- Four posts, in two facing pairs, hold the guide rails over a belt on which an operator lays magnets by hand.
- Datum: the line of two M6 threads, 44 apart, in the outer face of the conveyor's side plate. The plate is 12 thick there, and flat from 86 below this line to 38 above.
- An M10 clamping stud crosses the belt 103.8 above the datum, midway between the threads. It passes both posts of a pair and draws them, the guides and their spacers together. A lever hub of 22 diameter or a wing nut bears on the post's outer face.
- The posts may rise no higher than 128.8 above the datum, which is the limit for loading.
- Allow a push of 200 N by hand at the stud, outward across the belt, on one post.
- Wet hands and coolant drips are normal.
- 160 a year.

An outward push at the stud tries to tip the post off the side plate, so the foot matters most. The post is a flat plate, 72 wide and 12 thick, laser-cut from 304 stainless, which needs no coating where hands and coolant touch it. It has no bends, and only its holes are drilled.

The foot runs 14 below the two M6 screws, and the post tips about that lower edge. The push gives 200 N x 118 mm = 23.6 N m. Over 14 mm that is 1.7 kN, or 0.85 kN for each screw. Bending at the screw holes is 20,800 / 1,410 = 15 MPa, and the post itself bends by about 0.04 mm at the stud.

The stud's hole is 10.2, which lets an M10 slide through both posts. The plate ends 21 above its centre, enough to back the whole lever hub. Its top is then at 124.8, 4 mm under the loading limit. The corners are rounded to 3 mm for the operator's hands.

The model, in build123d:

```python
"""Clamp post. z = 0 is the line of the M6 threads; y = 0 is the middle of the post's thickness, 6 out from the side plate's face."""

from build123d import *

BELT_TOP = 830.5
HOLD_T = 12
T10_D = 74.6
T10_BACK = 2
CONVEYOR_Z = BELT_TOP - T10_BACK - T10_D / 2
CLAMP_W = 72
CLAMP_TOP = 916
CLAMP_Z = 895
CLAMP_SCREW_X = 22
CLEAR = {4: 4.5, 5: 5.5, 6: 6.6, 8: 9, 10: 11, 12: 13.5, 16: 17.5}
ADD, CUT = Mode.ADD, Mode.SUBTRACT
RIGHT = (1, 0, 0)
REAR = (0, 1, 0)
UP = (0, 0, 1)
CENTRE = [(0, 0)]


def ends(span):
    return sorted(span) if isinstance(span, (tuple, list)) else (-span / 2, span / 2)


def rectangle(u, v, radius=0):
    (u0, u1), (v0, v1) = ends(u), ends(v)
    return [(u0, v0, radius), (u1, v0, radius), (u1, v1, radius), (u0, v1, radius)]


def across(axis, level):
    """The plane across an axis at that level, and the way of the axis."""
    return {"x": (Plane.YZ.offset(level), RIGHT), "y": (Plane.XZ.offset(-level), REAR), "z": (Plane.XY.offset(level), UP)}[axis]


def outline(corners):
    """A sketch through corners (u, v) or (u, v, radius)."""
    with BuildSketch(mode=Mode.PRIVATE) as sketch:
        with BuildLine():
            Polyline([c[:2] for c in corners], close=True)
        make_face()
        for u, v, radius in (c for c in corners if len(c) == 3 and c[2]):
            fillet(sketch.vertices().sort_by_distance((u, v, 0))[0], radius)
    return sketch.sketch


def pull(sketch, axis, span, mode=ADD):
    low, high = ends(span)
    plane, way = across(axis, low)
    add(extrude(plane * sketch, high - low, dir=way, mode=Mode.PRIVATE), mode=mode)


def prism(axis, corners, span, mode=ADD):
    pull(outline(corners), axis, span, mode)


def plate(axis, u, v, span, radius=0, mode=ADD):
    prism(axis, rectangle(u, v, radius), span, mode)


def rounds(axis, d, span, at=CENTRE, mode=ADD):
    with BuildSketch(mode=Mode.PRIVATE) as sketch, Locations(*at):
        Circle(d / 2)
    pull(sketch.sketch, axis, span, mode)


def holes(axis, d, span, at=CENTRE):
    rounds(axis, d, span, at, CUT)


with BuildPart() as part:
    plate("y", CLAMP_W, (-14, CLAMP_TOP - CONVEYOR_Z), HOLD_T, 3)
    holes("y", CLEAR[6], HOLD_T, [(-CLAMP_SCREW_X, 0), (CLAMP_SCREW_X, 0)])
    holes("y", 10.2, HOLD_T, [(0, CLAMP_Z - CONVEYOR_Z)])

result = part.part
```
